Below the GPS seat on a drone's mast, the buyer straps on a compass or an aerial. This part holds it out in front of the mast.

- Datum: middle of the mast's head; x forward; mm.
- Two mast cheeks, 2 thick, have inner faces at y = ±13. Each has a tab at x = 0, 8 long and 2 deep, pointing down.
- Two posts take M2.5 screws from below at (0, ±9).
- The device is up to 40 long, 24 wide and 0.1 kg, centred at x = 48. Straps are up to 20 wide and may pass at either side of it or through the middle.
- The load doubles at full thrust and triples in a hard landing.
- Outdoor use. Yearly need: 300.

The shelf is a short cantilever with a light load: 3 N at 48 mm in a hard landing, or 0.14 N m. Its weakest section runs through the holes and slots at the mast, where 25 mm of the 35 mm width is left. In a 2 mm sheet that makes about 8.5 MPa, so phenolic laminate is ample, and a router cuts it in one piece.

Round-ended slots fit over the cheeks' tabs and set the direction; two screws hold the shelf up.

From 35 mm at the mast the outline widens to 56 mm under the device and ends at x = 78 mm in a nose with 18 mm corners. Three slots of 28 × 3 mm, at y = 0 and ±14 mm, take the straps. They run lengthwise, so a strap wraps across the shelf and the device can be moved a little to and fro.

CAD program (OpenSCAD, mm):

```openscad
// Mast shelf.

$fn = 96;

PLATE_T = 2;
CLEAR = 2.7;
TAB = 8;
TAB_PLAY = 0.2;
SPAN = 26;  // between the inner faces of the mast cheeks
WEB_SLOT_W = 3;
PAD_POST_Y = 9;
SHELF = [[-10, 17.5], [10, 17.5], [24, 28], [78, 28]];
SHELF_NOSE = 18;
SHELF_CORNER = 5;
SHELF_SLOT_X = 48;
SHELF_SLOT_PITCH = 14;
SHELF_SLOT_L = 28;
eps = 0.01;

// A slot along x, given the distance between the centres of its round ends.
module slot(centres, width) {
    hull()
        for (i = [-1, 1])
            translate([i * centres / 2, 0])
                circle(d = width);
}

// A slot along x whose round ends locate a tab's corners.
module tab_slot() {
    slot(TAB - 3 * TAB_PLAY, PLATE_T + TAB_PLAY);
}

module mast_head_holes() {
    for (j = [-1, 1]) {
        translate([0, j * PAD_POST_Y])
            circle(d = CLEAR);
        translate([0, j * (SPAN + PLATE_T) / 2])
            tab_slot();
    }
}

module outline() {
    back = SHELF[0][0];
    front = SHELF[3][0];
    half_w = SHELF[3][1];
    points = concat(
        [for (p = SHELF) [p[0], -p[1]]],
        [for (i = [len(SHELF) - 1 : -1 : 0]) SHELF[i]]
    );

    intersection() {
        // inner and outer corners
        offset(r = -SHELF_CORNER)
            offset(r = 2 * SHELF_CORNER)
                offset(delta = -SHELF_CORNER)
                    polygon(points);
        // the nose; the rounding at the other end lies behind the shelf
        offset(r = SHELF_NOSE)
            translate([back, SHELF_NOSE - half_w])
                square([front - SHELF_NOSE - back, 2 * (half_w - SHELF_NOSE)]);
    }
}

difference() {
    linear_extrude(PLATE_T)
        outline();
    translate([0, 0, -eps])
        linear_extrude(PLATE_T + 2 * eps) {
            mast_head_holes();
            for (j = [-1 : 1])
                translate([SHELF_SLOT_X, j * SHELF_SLOT_PITCH])
                    slot(SHELF_SLOT_L - WEB_SLOT_W, WEB_SLOT_W);
        }
}
```
